- Fixed internal gear of an actuator's output stage; it also seats one output bearing and spaces it from the other. Datum: its rear end.
- Meshes with three planets: 36 teeth, module 0.4, 20°, shift −0.4, at 9.6 mm radius, lying from 5.2 to 13.6 mm. The ratio needs 84 teeth.
- Rear bearing: 37 mm outside, 4 mm wide, from 0 mm.
- Front bearing: a shim in front of the ring starts at 14.6 mm.
- Aluminium case: 39.7 mm bore to 4.3 mm, 39.4 mm to 11.0 mm, then 37 mm. From 12.8 mm forward its screw threads come in to 19.5 mm radius.
- Peak torque 13.1 N m; bearing load 556 N. Runs in grease.
- 1,500 a year.

A quench after cutting would warp a thin ring, so I turn this one from 42CrMo4 bought hardened and tempered, and broach the 84 teeth straight through.

The body is 39.45 mm across, a 0.05 mm press in the case, and leaves a 2.6 mm rim behind the tooth roots. A straight knurl on it helps to hold the 13.1 N m. From 11 mm forward the outside steps down to a 36.98 mm nose, which passes inside the case's screw holes; the step also stops the ring on the case's shoulder.

The bearing seat is 37.01 mm, 4 mm deep. Its wall is only 1.2 mm, but it lies in the case's wider mouth, so the press doesn't close it.

The teeth run from 4.6 to 14.0 mm and cover the planets' whole width. Beyond them the bore is relieved to 35.2 mm, outside the roots.

CAD program (CadQuery, mm):

```python
"""Second ring gear. It seats the rear output bearing. The straight knurl on its 39.45 mm body isn't drawn."""

import math
import cadquery as cq

COVER_RIM = 1.5
SLEEVE_L = 40.5
PLATE_RIM = 2.5
HOUSING_L = 23.5
EDGE, LEAD = 0.2, 0.3  # broken edge, lead-in chamfer
RING_PRESS = 0.05
PIN_SLIP = 0.02
SEAT_SLIP = 0.01
OUTPUT_BEARING = (30, 37, 4)  # 6706-2RS, C3; on journals js5, in seats H6
BEARING_SHIM = (35, 37, 0.2)  # lies in the housing's bore under the front outer ring; picked from 0.2 to 0.6, in steps of 0.01, for a preload of 50 to 100 N
NEEDLE_BEARING = (4, 8, 8)  # HK0408: its cup is the raceway; 520 N at peak, of a static rating of 1370 N
CUP_SUNK = 0.2
THRUST_WASHER = (4, 10, 0.3)
CAP_SEAT = 1
MODULE, PRESSURE_ANGLE, SHIFT, BACKLASH = 0.4, 20, 0.4, 0.02  # each gear's teeth are thinned by BACKLASH
RING_Z = 84
RING_D, RING_TIP_D, RING_RELIEF_D, RING_RELIEF = OUTPUT_BEARING[1], 32.8, 35.2, 0.6
SECOND_RING_D = 39.4
RING_NOSE_L = 3.6
SECOND_FACE = NEEDLE_BEARING[2] + 2 * CUP_SUNK
END_PLAY = 0.1
SECOND_GAP = SECOND_FACE + 2 * (THRUST_WASHER[2] + END_PLAY)
CARRIER_T = 4.8
REAR_BEARING_DOWN = 0.8
Z_SLEEVE = COVER_RIM
Z_PLATE = Z_SLEEVE + SLEEVE_L
Z_HOUSING = Z_PLATE + PLATE_RIM
Z_CAP = Z_HOUSING + HOUSING_L
Z_FLANGE = Z_CAP + CAP_SEAT
Z_FRONT_BEARING = Z_FLANGE - OUTPUT_BEARING[2]
Z_BEARING_SHIM = Z_FRONT_BEARING - BEARING_SHIM[2]
Z_CARRIER = Z_FLANGE - CARRIER_T
Z_POSTS = Z_CARRIER - SECOND_GAP
Z_REAR_BEARING = Z_POSTS - REAR_BEARING_DOWN - OUTPUT_BEARING[2]


def spaced(count, start=0):
    return [start + k * 360 / count for k in range(count)]


def polar(radius, angle):
    return radius * math.cos(math.radians(angle)), radius * math.sin(math.radians(angle))


SECOND_RING_L, RING_SEAT = Z_BEARING_SHIM - Z_REAR_BEARING, OUTPUT_BEARING[2]
RING_SHOULDER, RING_TEETH = SECOND_RING_L - RING_NOSE_L, (RING_SEAT + RING_RELIEF, SECOND_RING_L - RING_RELIEF)
SECOND_RING_OUTLINE = [(RING_D + SEAT_SLIP, 0, LEAD), (SECOND_RING_D + RING_PRESS, 0, EDGE), (SECOND_RING_D + RING_PRESS, RING_SHOULDER, LEAD), (RING_D - PIN_SLIP, RING_SHOULDER),
                       (RING_D - PIN_SLIP, SECOND_RING_L, EDGE), (RING_RELIEF_D, SECOND_RING_L), (RING_RELIEF_D, RING_TEETH[1]), (RING_TIP_D, RING_TEETH[1]),
                       (RING_TIP_D, RING_TEETH[0], LEAD), (RING_RELIEF_D, RING_TEETH[0]), (RING_RELIEF_D, RING_SEAT), (RING_D + SEAT_SLIP, RING_SEAT)]


def chamfered(outline):
    """The outline as (radius, height) points, with its chamfers cut."""
    corners, points = [cq.Vector(c[0] / 2, c[1]) for c in outline], []
    for k, corner in enumerate(corners):
        if len(outline[k]) > 2:
            points += [corner + (corners[(k + step) % len(corners)] - corner).normalized() * outline[k][2] for step in (-1, 1)]
        else:
            points.append(corner)
    return [(p.x, p.y) for p in points]


def involute_flank(teeth, shift, thinned, inner, outer, steps):
    """(radius, half angle of the tooth in degrees) along a flank."""
    alpha, pitch = math.radians(PRESSURE_ANGLE), MODULE * teeth / 2
    base = pitch * math.cos(alpha)
    at_base = (MODULE * (math.pi / 2 + 2 * shift * math.tan(alpha)) - thinned) / (2 * pitch) + math.tan(alpha) - alpha
    first, last = (math.sqrt(max((r / base) ** 2 - 1, 0)) for r in (inner, outer))
    rolls = [first + (last - first) * k / steps for k in range(steps + 1)]
    return [(base * math.hypot(1, t), math.degrees(at_base - t + math.atan(t))) for t in rolls]


def toothed(teeth, flank):
    """A wheel's outline with a tooth on +x."""
    (root, foot), (middle, half), (tip, land) = flank
    outline = cq.Workplane("XY").moveTo(*polar(root, -foot))
    for a in spaced(teeth):
        outline = (
            outline
            .threePointArc(polar(middle, a - half), polar(tip, a - land))
            .threePointArc(polar(tip, a), polar(tip, a + land))
            .threePointArc(polar(middle, a + half), polar(root, a + foot))
            .threePointArc(polar(root, a + 180 / teeth), polar(root, a + 360 / teeth - foot))
        )
    return outline.close()


def ring_gap_flank(steps=2):
    return involute_flank(RING_Z, -SHIFT, -BACKLASH, RING_TIP_D / 2 - 0.05, MODULE * (RING_Z / 2 + 1.25 - SHIFT), steps)


ring = cq.Workplane("XZ").polyline(chamfered(SECOND_RING_OUTLINE)).close().revolve(360, (0, 0, 0), (0, 1, 0))
ring = ring.cut(toothed(RING_Z, ring_gap_flank()).extrude(SECOND_RING_L))

result = ring
```
